Background: a round housing with live electrical parts inside needs a removable rear closure that lets one cable out. Datum is the housing's rear face; depths run forward into it.

Requirements:
- Housing 29 mm outside. Seal bore 24.4 mm, 3.7 deep, with a 1.2 mm long ramp at its mouth; then M20 × 1 to 10.5 deep.
- O-ring 22 × 1.5 between cap and seal bore.
- A clamped sleeve has its shoulder 10.5 deep and a 14 mm neck that comes back to 3.5 deep. The cap must touch neither.
- The cable leaves on the axis through a taped R1/8 nipple, screwed in by 5 mm, its front end level with the datum.
- The nipple may see 20 N sideways, 36.5 mm behind the cap.
- Spray of water and dilute ammonia-peroxide.
- 300 a year.

The cap is turned from PCTFE, which bears the spray and takes threads inside and out. It seats on the housing's rear face, and its shank stops at 10 mm, 0.5 mm short of the sleeve. Tightening the cap therefore adds nothing to the sleeve's clamping.

A 15 mm room inside the shank clears the neck by 0.5 mm all round and 1 mm at its end. It still leaves 1.8 mm of wall at the thread relief.

The O-ring sits on a 22 mm seat, where the 24.4 mm bore squeezes it by 20%. Behind it a 24.2 mm land pushes the ring past the ramp as the cap goes in. The 5 mm flange alone would leave no thread to spare beyond the nipple's 5 mm, so the Rp1/8 port runs 7.5 mm, into the shank.

CAD program (FreeCAD, mm):

```python
"""Rear cap."""

import FreeCAD as App
import Part
from FreeCAD import Vector

BREAK = 0.3  # broken edges
LEAD = 0.7
RELIEF_W = 2
RELIEF = 0.7
PIPE_D = 9.728
PIPE_ROOM = 7.5
RAMP_L = 1.2
BARREL_D = 29
CAP_T, CAP_EDGE = 5, 0.5
CAP_THREAD, CAP_IN, CAP_SHANK = 20, 10, 3.5
CAP_SEAL, CAP_LAND_D = 22, 24.2  # the O-ring clears the thread, and the land pushes it past the ramp
CAP_ROOM_D = 15


def rod(d, z0, z1):
    return Part.makeCylinder(d / 2, z1 - z0, Vector(0, 0, z0))


def rims(piece, *places):
    """The round edges at each (diameter, z)."""
    return [e for e in piece.Edges if isinstance(e.Curve, Part.Circle) for d, z in places
            if abs(e.Curve.Radius - d / 2) + (e.Curve.Center - Vector(0, 0, z)).Length < 0.001]


cap = rod(BARREL_D, 0, CAP_T).multiFuse([
    rod(CAP_LAND_D, -RAMP_L, 0),
    rod(CAP_SEAL, -CAP_SHANK, 0),  # O-ring seat
    rod(CAP_THREAD - 2 * RELIEF, -CAP_SHANK - RELIEF_W, -CAP_SHANK),
    rod(CAP_THREAD, -CAP_IN, -CAP_SHANK - RELIEF_W),
]).removeSplitter()
cap = cap.cut(rod(CAP_ROOM_D, -CAP_IN, CAP_T - PIPE_ROOM))
cap = cap.cut(rod(PIPE_D, -CAP_IN, CAP_T))  # Rp1/8 cable port
cap = cap.makeChamfer(LEAD, rims(cap, (CAP_THREAD, -CAP_IN)))
cap = cap.makeChamfer(BREAK, rims(cap, (BARREL_D, 0), (CAP_SEAL, -CAP_SHANK)))
cap = cap.makeChamfer(CAP_EDGE, rims(cap, (BARREL_D, CAP_T)))

result = cap
Part.show(result)
```
